This strap hangs the thumb side of an artificial forearm on its elbow hinge. It turns on a 6.95 mm bush at the elbow axis and is fixed to the inside wall of the forearm shell, a 3° cone whose radius falls from 41.9 mm at that axis to 37.3 mm at 88 mm toward the wrist. The shell narrows to a tongue at the hinge, only about 21 mm wide 15 mm from the axis, so the first fixing belongs at least 35 mm out, where the wall is broad. A small M2 x 3 pan-head screw goes into the strap from the wall side, 6 mm from the axis toward the wrist and 3.3 mm off the strap's middle, away from the palm. The worst load is 235 N at the bush, across the strap and in its own surface, when someone pushes on the palm. It lies against a sweaty liner, and 20 are needed a year.

The load bends the strap edgewise between the bush and its first fixing, so width does the work. I laser-cut it from 3 mm 304 stainless, which stands sweat, and roll it to an outside radius of 37.3 mm. That matches the cone's narrow end, so one plain roll fits along the whole length.

The stem is 14 mm wide and flares toward its fork. The stress peaks at about 235 x 30 / 110 mm³ = 64 MPa, well below yield, just before the first 4.2 mm rivet hole at 38 mm. Beyond it the strap forks into two 11 mm branches with a rivet at each end, 80 and 82.5 mm out. The three rivets form a wide triangle that resists the turning moment.

The 7 mm eye is reamed in a jig after rolling, square to the arm rather than to the sloping wall, so that both hinges line up. A tapped M2 hole sits beside the eye.

The model, in CadQuery:

```python
"""Outer strap. From the eye, x runs along the wall to the wrist, y toward the palm side and z inward."""

import math
import cadquery as cq

SOCKET_TAPER = 3
STRAP_T, STRAP_R, STRAP_EYE, STRAP_BRANCH, STRAP_FORK = 3, 37.3, 14, 11, 28
STRAP_RIVETS = [(38, 0), (82.5, 12.8), (80, -22)]  # from the eye, in the flat
RIVET_D = 4
RIVET_PLAY = 0.2
BUSH_D = 7
EYE_SCREW = (6, -3.3)
EYE_SCREW_D = 2


def rolled(flat, radius, thickness):
    """A flat blank curled about x, toward +z, with its outer face on the given radius."""
    middle = radius - thickness / 2

    def shadow(wire, depth):
        along = [k / 12 for k in range(13)]
        return cq.Wire.assembleEdges(
            [
                cq.Edge.makeSpline(
                    [cq.Vector(p.x, depth * math.tan(p.y / middle), radius - depth) for p in e.positions(along)],
                    parameters=along,
                )
                for e in wire.Edges()
            ]
        )

    wedge = cq.Solid.makeLoft([shadow(flat.outerWire(), depth) for depth in (radius / 4, radius + 1)], True)
    return (
        cq.Workplane("YZ", origin=(-50, 0, radius))
        .circle(radius)
        .circle(radius - thickness)
        .extrude(200)
        .intersect(cq.Workplane(obj=wedge))
    )


def on_roll(x, across, radius, thickness):
    """The place on a rolled piece's outer face for a point of its flat; z points inward."""
    turn = math.degrees(across / (radius - thickness / 2))
    return (
        cq.Location((x, 0, radius))
        * cq.Location((0, 0, 0), (1, 0, 0), turn)
        * cq.Location((0, 0, -radius))
    )


def strap_flat(side):
    # the eye's slot runs on to the first rivet, its far end inside the branches
    neck = STRAP_RIVETS[0][0]
    blank = cq.Workplane("XY").center(neck / 2, 0).slot2D(neck + STRAP_EYE, STRAP_EYE).extrude(1)
    for x, across in STRAP_RIVETS[1:]:
        run, rise = x - STRAP_FORK, side * across
        blank = blank.union(
            cq.Workplane("XY")
            .center(STRAP_FORK + run / 2, rise / 2)
            .slot2D(math.hypot(run, rise) + STRAP_BRANCH, STRAP_BRANCH, math.degrees(math.atan2(rise, run)))
            .extrude(1)
        )

    # where the branches leave the eye's straight sides
    blank = (
        blank.edges("|Z")
        .filter(lambda e: STRAP_FORK < e.Center().x < 45 and abs(abs(e.Center().y) - STRAP_EYE / 2) < 0.01)
        .fillet(40)
    )

    # the crotch between the branches
    blank = (
        blank.edges("|Z")
        .filter(lambda e: STRAP_FORK + 5 < e.Center().x < 60 and abs(e.Center().y) < 4)
        .fillet(1.2)
    )
    return blank.faces("<Z").val()


def drill(place, d):
    """A round cutter through the strap at a place on its outer face."""
    return cq.Workplane(cq.Plane(place)).circle(d / 2).extrude(6, both=True)


side = 1

strap = rolled(strap_flat(side), STRAP_R, STRAP_T)

# bush hole, square to the tapered socket
strap = strap.cut(drill(cq.Location((0, 0, 0), (0, 1, 0), SOCKET_TAPER), BUSH_D))

strap = strap.cut(drill(on_roll(EYE_SCREW[0], side * EYE_SCREW[1], STRAP_R, STRAP_T), EYE_SCREW_D))

for x, across in STRAP_RIVETS:
    strap = strap.cut(drill(on_roll(x, side * across, STRAP_R, STRAP_T), RIVET_D + RIVET_PLAY))

result = strap
```
